This plate is the floor of a grapple's rotator housing: the slewing ring hangs under it, and the drive stands on it. Take the ring's axis as datum.

- Below: outer ring, 508 outside, 415 bore for centring, 18 screws M12 on a 474 circle. Up to 16 mm of each screw enters the plate. The toothed inner ring turns inside it, with its top 5 mm lower.
- On the axis: oil swivel, pilot 79.95, four M8 on a 102 circle.
- 134 mm off the axis: motor seat, spigot 93.95, four M8 on a 112 circle. This distance sets the gear mesh, with 0.3 mm backlash.
- Above: housing walls, welded on.

The ring carries a 2,000 kg payload and the tool under it. The pinion pushes with up to 11.4 kN. The gear teeth, at 168 mm radius, need grease from outside. Rubble, dust and rain. 150 a year.

The plate must be weldable and hold three centres true to each other, so I cut it from S355 by laser and machine it only after the walls are welded on.

It is a 508 mm disc to match the ring. The finished thickness is 18 mm, which gives the M12 screws their full 16 mm of thread. Round the middle the underside stands 2 mm proud as a spigot of 414.95, with two flats 356 apart. It centres the ring with 0.05 mm play, so the screws needn't.

Spigot, the 80 bore and the 94 bore are cut in one set-up. The 134 mm gear distance then depends on the machine, not on screw clearance. Between the two bores 47 mm of plate remains, with one M8 hole in it.

For the grease, an M10x1 hole enters the rim at mid thickness, opposite the motor, and runs inward to a 6 mm hole that opens downward over the teeth at 168 mm radius.

The model, in FreeCAD:

```python
"""Housing plate. Its spigot and its two bores are cut in one set-up: they set the gears' distance, and centre the swivel."""

import math

import FreeCAD as App
import Part
from FreeCAD import Vector

PILOT_PLAY = 0.05  # off a spigot
FACING = 2  # taken off the slewing ring's seat after welding
RING_D = 508
RACE_R = 207
OUTER_BORE = 2 * RACE_R + 1
OUTER_SCREWS = 18
OUTER_SCREW_R = 237
GEAR_GREASE_D = 6  # a nipple in the far rim of the housing's plate feeds the teeth
MODULE = 4
PINION_TEETH = 17
RING_TEETH = 84
RING_PITCH_R = MODULE * RING_TEETH / 2
MOTOR_OFFSET = MODULE * (RING_TEETH - PINION_TEETH) / 2
SEAT_SPIGOT = 94
SEAT_SCREW_R = 56
SWIVEL_PILOT = 80
SWIVEL_SCREW_R = 51
SWIVEL_TURN = 45
PLATE_T = 18
PLATE_SPIGOT_R, PLATE_SPIGOT_FLATS = (OUTER_BORE - PILOT_PLAY) / 2, 356  # its underside is faced round this spigot


def hole(radius, center):
    return Part.makeCylinder(radius, FACING + PLATE_T, center + Vector(0, 0, -FACING))


def hole_circle(radius, center, circle_r, count, start=0):
    angles = [math.radians(start + i * 360 / count) for i in range(count)]
    return [hole(radius, center + Vector(circle_r * math.cos(a), circle_r * math.sin(a), 0)) for a in angles]


plate = Part.makeCylinder(RING_D / 2, PLATE_T)
spigot = Part.makeCylinder(PLATE_SPIGOT_R, FACING, Vector(0, 0, -FACING))
spigot = spigot.common(
    Part.makeBox(PLATE_SPIGOT_FLATS, RING_D, FACING, Vector(-PLATE_SPIGOT_FLATS / 2, -RING_D / 2, -FACING))
)
plate = plate.fuse(spigot).removeSplitter()

center = Vector(0, 0, 0)
motor = Vector(0, -MOTOR_OFFSET, 0)
holes = [hole(SWIVEL_PILOT / 2, center), hole(SEAT_SPIGOT / 2, motor)]
holes += hole_circle(8 / 2, motor, SEAT_SCREW_R, 4, 45)  # M8
holes += hole_circle(12 / 2, center, OUTER_SCREW_R, OUTER_SCREWS)  # M12
holes += hole_circle(8 / 2, center, SWIVEL_SCREW_R, 4, 45 + SWIVEL_TURN)  # M8
plate = plate.cut(holes)

# the grease bore runs in from the rim, and its thread's bore starts outside the rim
bore_end = RING_PITCH_R - GEAR_GREASE_D / 2
bore = Part.makeCylinder(9 / 2, RING_D / 2 - bore_end, Vector(0, bore_end, PLATE_T / 2), Vector(0, 1, 0))
thread = Part.makeCylinder(10 / 2, 2 * 10, Vector(0, RING_D / 2 - 10, PLATE_T / 2), Vector(0, 1, 0))  # M10x1
plate = plate.cut(bore.fuse(thread))
plate = plate.cut(Part.makeCylinder(GEAR_GREASE_D / 2, FACING + PLATE_T / 2, Vector(0, RING_PITCH_R, -FACING)))

result = plate
Part.show(result)
```
